Two battery packs ride on this part on top of a spraying drone. Its datum is the drone's vertical axis. The packs, each 190 x 76 x 70 mm and 2.1 kg, lie lengthwise along x with their middles at y = ±42 mm, on foam pads. Each is tied down by two straps 20 mm wide, at x = ±68 mm. Four M3 posts, 25 mm high, stand on the hub's plate at x = ±52, y = ±88 mm, and the flight controller sits beneath. A dome of 158 mm inside radius covers it all. Landings reach 3 g. Packs are changed after each flight. 150 a year.

At 3 g the packs weigh 4.2 x 9.81 x 3 = 124 N, spread between posts 176 mm apart. The middle then carries about 124 x 176 / 8 = 2,700 N mm. In 2 mm sheet, with 124 mm of width left beside the windows, that is at most 33 MPa and a sag of about 1.5 mm. A flat laser-cut plate of 7075-T6 is enough, with no folded edge to catch the packs.

At 196 x 190 mm it reaches 3 mm past the packs' ends and 7 mm past the posts. Corners of 15 mm radius keep it well inside the dome.

Each strap passes down a slot beside its pack. The 8 mm gap between the packs is too narrow for two slots with a web, so one 9 mm slot there serves both straps. Four windows under the packs take out about 40 g.

The model, in CadQuery:

```python
"""Battery tray."""

import cadquery as cq

PLATE_T = 2
CLEAR = {3: 3.4, 4: 4.5, 6: 6.4}
POST_AT = (52, 88)
TRAY_SIZE = (196, 190)
PACK_SIZE = (190, 76, 70)
PACK_Y = 42
STRAP_W = 20
STRAP_X = 68
SIDES = (-1, 1)
CORNERS = [(sx, sy) for sx in SIDES for sy in SIDES]
POSTS = [(sx * POST_AT[0], sy * POST_AT[1]) for sx, sy in CORNERS]

outer_slots = (
    cq.Workplane("XY")
    .rarray(2 * STRAP_X, 2 * PACK_Y + PACK_SIZE[1] + 3, 2, 2)
    .rect(STRAP_W + 3, 4)
    .extrude(PLATE_T)
    .edges("|Z")
    .fillet(1)
)

middle_slots = (
    cq.Workplane("XY")
    .pushPoints([(sx * STRAP_X, 0) for sx in SIDES])
    .rect(STRAP_W + 3, 2 * PACK_Y - PACK_SIZE[1] + 1)
    .extrude(PLATE_T)
    .edges("|Z")
    .fillet(1)
)

windows = (
    cq.Workplane("XY")
    .rarray(50, 2 * PACK_Y, 2, 2)
    .rect(36, 50)
    .extrude(PLATE_T)
    .edges("|Z")
    .fillet(8)
)

tray = (
    cq.Workplane("XY")
    .box(*TRAY_SIZE, PLATE_T, centered=(True, True, False))
    .edges("|Z")
    .fillet(15)
    .faces(">Z")
    .workplane(origin=(0, 0, PLATE_T))
    .pushPoints(POSTS)
    .hole(CLEAR[3])
    .cut(outer_slots)
    .cut(middle_slots)
    .cut(windows)
)

result = tray
```
